Five posts stand between a switch's mounting plate and its mechanism. Four carry the mechanism; the fifth is spare, for a bracket of auxiliary switches. At 2,000 switches that makes 10,000 posts a year.

The datum is the mounting plate's back, which lies flat on an epoxy housing, so nothing may project there. The plate is 4 mm of mild steel with a 10 mm hole at each post. The mechanism's rear plate must rest 30 mm from the datum. M8 screws and studs come through it from the front and reach up to 15 mm into the post.

When the switch snaps, the mechanism twists on its posts with an estimated 330 N·m, still to be tested. The outermost post stands 112 mm from the middle of the four, whose squared distances add up to 0.0306 m². It therefore takes 330 × 0.112 / 0.0306 = 1.2 kN sideways. The air is dry and indoor.

The post has to join a thin plate for good and offer a thread at its other end. I turn it from S235 bar, which welds readily to the plate.

A Ø9.7 spigot drops into the plate's hole and stops 0.5 mm short of its back. That leaves a pocket for a plug weld that stays below the face on the housing. The Ø15 shoulder rests on the plate's front and sets the post square. From there the body is 26 mm long and ends at the 30 mm the mechanism needs.

With both ends held, 1.2 kN bends each end with 1,200 × 13 = 15.6 N·m. The spigot alone, at 90 mm³, would see about 175 MPa, below the steel's 235; the shoulder helps it.

The M8 thread is 19 mm deep, so the longest stud doesn't bottom at 15. The drilled hole ends about 5 mm before the spigot's end, which keeps solid metal at the weld.

CAD program (FreeCAD, mm):

```python
"""Standoff."""

import FreeCAD as App
import Part
from FreeCAD import Vector

PITCH = {4: 0.7, 6: 1, 8: 1.25, 10: 1.5}
THREAD_LEAD = 0.2  # tapped holes are countersunk so far beyond the thread
PLATE_T = 4
REAR_DEPTH = 30
STANDOFF_D = 15
STANDOFF_SEAT_D = 10
STANDOFF_THREAD = (8, 19)


def stepped(start, *steps):
    """A turned body along z from start; each step is (diameter, the z at which it ends)."""
    cylinders, z = [], start
    for diameter, end in steps:
        cylinders.append(Part.makeCylinder(diameter / 2, end - z, Vector(0, 0, z)))
        z = end
    return cylinders[0].multiFuse(cylinders[1:]).removeSplitter()


def tap_drill(size):
    return round(size - PITCH[size], 1)


def tapped(size, length):
    """The room of a blind tapped hole that enters at z = 0 and runs down, with its tap drill."""
    core, floor = tap_drill(size), -length - 3 * PITCH[size]
    tip = Part.makeCone(0, core / 2, 0.3 * core, Vector(0, 0, floor - 0.3 * core))
    drill = Part.makeCylinder(core / 2, -length - floor, Vector(0, 0, floor))
    thread = Part.makeCylinder(size / 2, length - THREAD_LEAD, Vector(0, 0, -length))
    lead = Part.makeCone(size / 2, size / 2 + THREAD_LEAD, THREAD_LEAD, Vector(0, 0, -THREAD_LEAD))
    return tip.multiFuse([drill, thread, lead]).removeSplitter()


def end_edge(body, end):
    """The outer edge of a turned body's lower (0) or upper (-1) end."""
    circles = [e for e in body.Edges if isinstance(e.Curve, Part.Circle)]
    return sorted(circles, key=lambda e: e.CenterOfMass.z)[end]


standoff = stepped(0.5, (STANDOFF_SEAT_D - 0.3, PLATE_T), (STANDOFF_D, REAR_DEPTH))
standoff = standoff.makeChamfer(0.5, [end_edge(standoff, 0), end_edge(standoff, -1)])
standoff = standoff.cut(tapped(*STANDOFF_THREAD).translated(Vector(0, 0, REAR_DEPTH)))

result = standoff
Part.show(result)
```
